A drone's stabilised camera hangs from this floating plate, which also carries the control board. Datum: the yaw axis at the plate's underside; x left, y aft, z up, in mm.

- Four soft mounts at (±14.2, -9) and (±20, 6). Each has a 3.2 neck with a groove for 1.0 of thickness.
- Yaw motor below: round base 12.4 across and 1.2 thick, with one flat 5.7 from the axis on the +y side. It has an M1.4 thread in its centre, and a lead with a plug toward -y.
- The hanger under the motor turns 35° each way and must be stopped at 40°. Its outer ribs run aft from the axis, with their outer flanks at x ±2.7 and tops at z -5.9.
- Control board above: 0.8 thick, underside at z 3.6, fixings at (±10.2, 0), which are thread-forming screws 1.4 x 4.
- Load: 20 g hung below, 1.7 N in a hard landing.
- Yearly need: 100,000.

The mounts' groove sets the thickness at 1.0 mm, and four holes near the edge have to survive landings at that thickness. I choose polycarbonate for its toughness, injection moulded. The outline reaches just far enough round the four mounts.

Under the plate a 1 mm high ring forms a seat with a flat, so the motor can't turn and one screw through the middle holds it. The seat has a lead-in, and a notch open to its rim lets the motor go in with its lead and plug attached.

Two tapered pins hang down as yaw stops, 2 mm across and 8.6 mm from the axis. They stand 65.5° from the aft line: 40° of travel, plus the angle taken up by half the pin and the rib's 2.7 mm offset. They reach down to z -6.9, so they overlap the ribs by 1 mm. Each pin's root stands only 0.23 mm from the motor's ring, and mould steel that thin and 1 mm high would soon break. So a web 2 mm wide and as high as the ring joins each pin to it, and the steel beside the web is at least 0.9 mm thick.

On top, two bosses lift the control board to its height. All of it draws straight up and down, without slides.

CAD program (CadQuery, mm):

```python
"""Gimbal plate, drawn in the aircraft's axes: the brief's datum lies at (0, -58, 55.4)."""

import math
import cadquery as cq

WALL = 1.0
DRAFT = 0.7
TAPER = 1
LEAD_IN = 0.3  # chamfer at the mouth of a close fit
SMALL_PILOT = 1.1
SMALL_BOSS = 3.2
GIMBAL_AT, YAW_Y = (0, -64, 27.9), 6
PAN_BASE_D = 12.4
PAN_FLAT = 5.7
PAN_LENGTH = 5.5
YAW_FACE = 22
HANGER_RIBS_X = (-2.2, 0, 2.2)
PLATE_Z = GIMBAL_AT[2] + YAW_FACE + PAN_LENGTH
DAMPERS = ((14.2, -67), (20, -52))
DAMPER_NECK = 3.2
YAW_RANGE = 35
OVERRUN = 5
YAW_PIN = (2, 8.6)
GIMBAL_BOARD_Z = 59
GIMBAL_BOARD_SCREWS = [(10.2, -58), (-10.2, -58)]


def tan(degrees):
    return math.tan(math.radians(degrees))


def both(half):
    """A whole outline from its half on +x."""
    return [*half, *((-x, *rest) for x, *rest in reversed(half))]


def ring(corners, z=0):
    """The outline as a wire at height z, each corner rounded from so far before it to so far after it."""
    points = [cq.Vector(x, y, 0) for x, y, _ in corners]
    ways = [(b - a).normalized() for a, b in zip(points, points[1:] + points[:1])]
    start = points[-1] + ways[-1] * corners[-1][2]
    wire = cq.Workplane("XY", origin=(0, 0, z)).moveTo(start.x, start.y)
    for k, (point, (_, _, cut)) in enumerate(zip(points, corners)):
        arrive, leave = point - ways[k - 1] * cut, point + ways[k] * cut
        wire = wire.lineTo(arrive.x, arrive.y).tangentArcPoint((leave.x, leave.y), relative=False)
    return wire.close()


def pin(d, z0, z1, at=(0, 0), draft=TAPER):
    """A round boss or hole, d across at z0, narrowing by the draft toward z1."""
    length = abs(z1 - z0)
    cone = cq.Solid.makeCone(
        d / 2, d / 2 - length * tan(draft), length, cq.Vector(at[0], at[1], z0), cq.Vector(0, 0, z1 - z0)
    )
    return cq.Workplane(obj=cone)


def pan_seat(at, floor, face):
    """A keyed seat that opens down at face, with a lead-in all round, over its flat too."""
    x, y = at
    d, flat = PAN_BASE_D + 0.1, PAN_FLAT + 0.05
    depth = floor - face + 0.1
    beyond_flat = cq.Workplane("XY", origin=(x, y + flat, face - 0.1)).box(
        2 * d, d, depth, centered=(True, False, False)
    )
    seat = cq.Workplane("XY", origin=(x, y, face - 0.1)).circle(d / 2).extrude(depth).cut(beyond_flat)
    slope = (
        cq.Workplane("XY", origin=(x, y + (flat - d) / 2, face - 0.1))
        .rect(2 * (d + LEAD_IN + 0.1), d + flat + 2 * (LEAD_IN + 0.1))
        .workplane(offset=LEAD_IN + 0.2)
        .rect(2 * (d - 0.1), d + flat - 0.2)
        .loft(ruled=True)
    )
    mouth = pin(d + 2 * LEAD_IN + 0.2, face - 0.1, face + LEAD_IN + 0.1, at, 45)
    return seat.union(mouth.intersect(slope))


def lead_notch(at, floor, face):
    """Open to the seat's rim, so that a motor goes in with its lead and plug on."""
    return cq.Workplane("XY", origin=(at[0], at[1] - PAN_BASE_D / 2 - 0.5, face)).box(
        2, 3, floor - face, centered=(True, True, False)
    )


def make_gimbal_plate():
    (front_x, front_y), (rear_x, rear_y) = DAMPERS
    yaw, top = (0, GIMBAL_AT[1] + YAW_Y), PLATE_Z + WALL
    pin_d, pin_r = YAW_PIN
    pin_angle = YAW_RANGE + OVERRUN + math.degrees(math.asin((HANGER_RIBS_X[-1] + 0.5 + pin_d / 2) / pin_r))
    outline = both([
        (7, front_y, 2),
        (front_x - 1, front_y - 3.4, 1.5),
        (front_x + 4.4, front_y - 2.4, 2.8),
        (front_x, yaw[1] - 1, 2.5),
        (rear_x + 4, rear_y - 3, 2.5),
        (rear_x + 3, rear_y + 3.6, 2.5),
        (9, rear_y + 3.5, 2),
    ])
    plate = ring(outline, PLATE_Z).extrude(WALL)
    plate = plate.union(pin(PAN_BASE_D + 2.1, PLATE_Z, PLATE_Z - 1, yaw))

    # Yaw stops, which the hanger's outer ribs meet
    stop = pin(pin_d, GIMBAL_AT[2] + YAW_FACE - 1.4, PLATE_Z, (0, pin_r), -TAPER)
    # A web joins each stop to the motor's ring, as the gap is too thin for mould steel
    web_length = pin_r - PAN_BASE_D / 2
    web = (
        cq.Workplane("XY", origin=(0, pin_r - web_length / 2, PLATE_Z))
        .rect(pin_d, web_length)
        .workplane(offset=-1)
        .rect(pin_d - 2 * tan(DRAFT), web_length - 2 * tan(DRAFT))
        .loft(ruled=True)
    )
    stops = (
        stop.union(web)
        .rotate((0, 0, 0), (0, 0, 1), -pin_angle)
        .translate((yaw[0], yaw[1], 0))
        .mirror("YZ", union=True)
    )
    plate = plate.union(stops)

    plate = plate.cut(pan_seat(yaw, PLATE_Z, PLATE_Z - 1)).cut(lead_notch(yaw, PLATE_Z, PLATE_Z - 1.5))
    for at in GIMBAL_BOARD_SCREWS:
        plate = plate.union(pin(SMALL_BOSS, GIMBAL_BOARD_Z, top, at, -TAPER))

    return (
        plate.copyWorkplane(cq.Workplane("XY", origin=(0, 0, GIMBAL_BOARD_Z)))
        .pushPoints(GIMBAL_BOARD_SCREWS)
        .hole(SMALL_PILOT)
        .pushPoints([(side * x, y) for x, y in DAMPERS for side in (1, -1)])
        .hole(DAMPER_NECK)
        .pushPoints([yaw])
        .hole(1.6)
    )


result = make_gimbal_plate()
```
